Design the removable cover for the sensor bay under a drone's pod. It continues the hull's outer surface over an opening 300 mm long, about 190 mm wide in front and 140 mm behind, and up to 47 mm deep; the opening's corners have a radius of 8.5 mm in side view. From the opening's front edge, on the centre line, four M3 nuts sit 11.5 and 288 mm back and 28 mm to each side, in ledges whose undersides are 24 mm above the hull's outside. A camera lens of up to 60 mm looks straight down 136.5 mm back, and the bay needs an inlet for cooling air. The cover carries only air load, stands in sun up to 40 °C, and comes off by hand tool at each sensor change. 100 a year.

The cover has to match a doubly curved hull and weigh little, so it is formed from ASA sheet to the hull's own surface, with a 1 mm wall, and then routed. ASA stands sunlight, and the open bowl shape leaves its tool freely.

It is 298 mm long and stops 1 mm short of the opening all round, so it drops in without a fitted edge. Its four corners are cut off at 45°, about 8 mm each way, to clear the rounded corners of the opening.

A 70 mm round port lies under the lens. It leaves 5 mm round the largest one, and the cooling air comes in by the same hole.

The ledges are well above the skin, and a screw pulled tight across that gap would dent a 1 mm sheet. Four 8.2 mm holes therefore take bonded bushes, which carry the clamping force up to the ledges.

The model, in CadQuery:

```python
"""Belly cover, as it sits on the craft: X runs aft, Y to the right and Z up. The opening's front edge lies at x = -30, and its upper edges at z = 178."""

import math
import cadquery as cq

RUN_OUT = 10  # a moulded form runs on so far past an open end
PLY = 3
THICK_PLY = 4
POD = [(-545, 7, 221, 228, 235, 2.0, 2.0), (-520, 30, 200, 232, 262, 2.0, 2.0), (-480, 58, 180, 239, 295, 2.1, 2.0), (-425, 86, 162, 248, 326, 2.2, 2.0),
       (-350, 111, 146, 261, 350, 2.2, 2.0), (-250, 131, 136, 277, 361, 2.2, 2.0), (-140, 141, 132, 296, 361, 2.2, 2.2), (-50, 143, 131, 309, 358, 2.2, 2.8),
       (100, 143, 135, 319, 354, 2.2, 2.6), (200, 140, 143, 321, 348, 2.2, 2.2), (285, 131, 157, 320, 343, 2.2, 2.0), (370, 110, 177, 308, 338, 2.3, 2.0),
       (460, 77, 207, 293, 331, 2.5, 2.2), (535, 44, 234, 280, 322, 3.0, 3.0)]
POD_WALL = 1.0
TAIL_X = POD[-1][0]
CHIN_X = -425
BUSH_D = 8
LEGS = {"Front": (-137, 129, 35), "Rear": (297, 152, 45)}  # x, top of the bow, slope
LEG_PLATE = (100, 50, 15, 3)  # length, width, depth and wall of the channel that carries a bow between two thick frames
LEG_FRAMES = {name: LEGS[leg][0] + side * (LEG_PLATE[1] + THICK_PLY) / 2 for name, leg, side in (("Pack", "Front", -1), ("Front leg", "Front", 1), ("Middle", "Rear", -1), ("Rear leg", "Rear", 1))}
FRAMES = {"Nose": -423.5, "Tray": -294, "Wing": -57, "Bay": -30, "Deck": 293, **LEG_FRAMES}
PAYLOAD_X = (FRAMES["Wing"] + FRAMES["Middle"]) / 2
BELLY_Z, BELLY_GAP, BELLY_CORNER, LENS_PORT = 178, 1, 8.5, 70  # the cover of the payload bay; its port also lets the cooling air in
LEDGE, BELLY_SCREW_Y = (20, 74), 28  # depth and width of the ledge at each end of the bay that takes the cover's screws


def sin(angle):
    return math.sin(math.radians(angle))


def cos(angle):
    return math.cos(math.radians(angle))


def steps(a, b, count):
    return [a + (b - a) * k / count for k in range(count + 1)]


def row_at(rows, x):
    """The sizes at x, on curves that pass through the rows and never overshoot them."""
    rates = [[(v - u) / (b[0] - a[0]) for u, v in zip(a, b)] for a, b in zip(rows, rows[1:])]
    slopes = [rates[0], *([2 * p * q / (p + q) if p * q > 0 else 0 for p, q in zip(a, b)] for a, b in zip(rates, rates[1:])), rates[-1]]
    k = min(max(sum(r[0] <= x for r in rows) - 1, 0), len(rows) - 2)
    h = rows[k + 1][0] - rows[k][0]
    t = (x - rows[k][0]) / h
    return [(1 + 2 * t) * (1 - t) ** 2 * a + t * (1 - t) ** 2 * h * p + t * t * (3 - 2 * t) * b + t * t * (t - 1) * h * q for a, b, p, q in zip(rows[k], rows[k + 1], slopes[k], slopes[k + 1])][1:]


class Arch:
    """A section from its crown to its rim, where it is 2 x half wide. It runs on a quarter past the rim, which gives the draft. n: 2 is an ellipse, 3 is full."""

    def __init__(self, half, rim, crown, n):
        self.base, self.high, self.n = rim - (crown - rim) / 4, 1.25 * (crown - rim), n
        self.half = half / (1 - 0.2**n) ** (1 / n)

    def y(self, z):
        return self.half * (1 - abs((z - self.base) / self.high) ** self.n) ** (1 / self.n)

    def at(self, angle):
        """angle runs from 0 at the crown to 90 at the side."""
        reach = (abs(sin(angle)) ** self.n + abs(cos(angle)) ** self.n) ** (-1 / self.n)
        return cq.Vector(self.half * reach * sin(angle), self.base + self.high * reach * cos(angle))


def hull(x):
    half, belly, chine, _, n, _ = row_at(POD, x)
    return Arch(half, chine, belly, n)


def arch_points(arch_at, x, wall=0):
    """(y, z) along the section at x, wall under the surface."""
    here, ahead, behind, out = arch_at(x), arch_at(x - 0.1), arch_at(x + 0.1), []
    for a in steps(-90, 90, 20):
        way = (here.at(a + 0.1) - here.at(a - 0.1)).normalized()
        inward = cq.Vector(way.y, -way.x) * math.copysign(1, here.high)
        p = here.at(a) + inward * (wall * math.hypot(1, (behind.at(a) - ahead.at(a)).dot(inward) / 0.2))
        out.append((p.x, p.y))
    return out


def lines(*points):
    return [cq.Edge.makeLine(a, b) for a, b in zip(points, points[1:])]


def arch_loft(arch_at, xs, wall, reach):
    """reach: the height to which the sides run on straight."""
    wires = []
    for x in xs:
        points = [cq.Vector(x, y, z) for y, z in arch_points(arch_at, x, wall)]
        middle = cq.Vector(x, 0, reach)
        wires.append(cq.Wire.assembleEdges([
            *lines(middle, cq.Vector(x, points[0].y, reach), points[0]),
            cq.Edge.makeSpline(points, parameters=list(range(len(points)))),
            *lines(points[-1], cq.Vector(x, points[-1].y, reach), middle),
        ]))
    return cq.Solid.makeLoft(wires)


def hull_body(wall=0):
    return arch_loft(hull, steps(CHIN_X - RUN_OUT, TAIL_X + RUN_OUT, 40), wall, 400 + 10 * bool(wall))


def frame_ply(name):
    return THICK_PLY if name in LEG_FRAMES else PLY


def ledge_x(name, way):
    """Midway between the nuts of a cover ledge."""
    return FRAMES[name] + way * (frame_ply(name) + LEDGE[0]) / 2


BELLY_NUTS = [(x, side * BELLY_SCREW_Y) for x in (ledge_x("Bay", 1), ledge_x("Middle", -1)) for side in (1, -1)]


def belly_trim():
    """The corners, the lens port and the holes for the bushes."""
    trim = cq.Workplane("XY")
    for x, way in ((FRAMES["Bay"], 1), (FRAMES["Middle"], -1)):
        y, cut = hull(x).y(BELLY_Z), BELLY_CORNER + 1.5
        for side in (1, -1):
            trim = trim.polyline([
                (x - way * 16, side * (y - cut - 16)),
                (x + way * (cut + 16), side * (y + 16)),
                (x - way * 16, side * (y + 16)),
            ]).close()
    return (
        trim.pushPoints([(PAYLOAD_X, 0)])
        .circle(LENS_PORT / 2)
        .pushPoints(BELLY_NUTS)
        .circle(BUSH_D / 2 + 0.1)
        .extrude(400, both=True)
    )


keep = cq.Workplane("XY", origin=(FRAMES["Bay"] + BELLY_GAP, 0, 0)).box(
    FRAMES["Middle"] - FRAMES["Bay"] - 2 * BELLY_GAP, 300, BELLY_Z - BELLY_GAP, centered=(False, True, False)
)

# A formed skin: the outer body less the inner one, within keep, less what the router cuts.
result = (
    cq.Workplane(obj=hull_body())
    .intersect(keep)
    .cut(hull_body(POD_WALL))
    .cut(belly_trim())
)
```
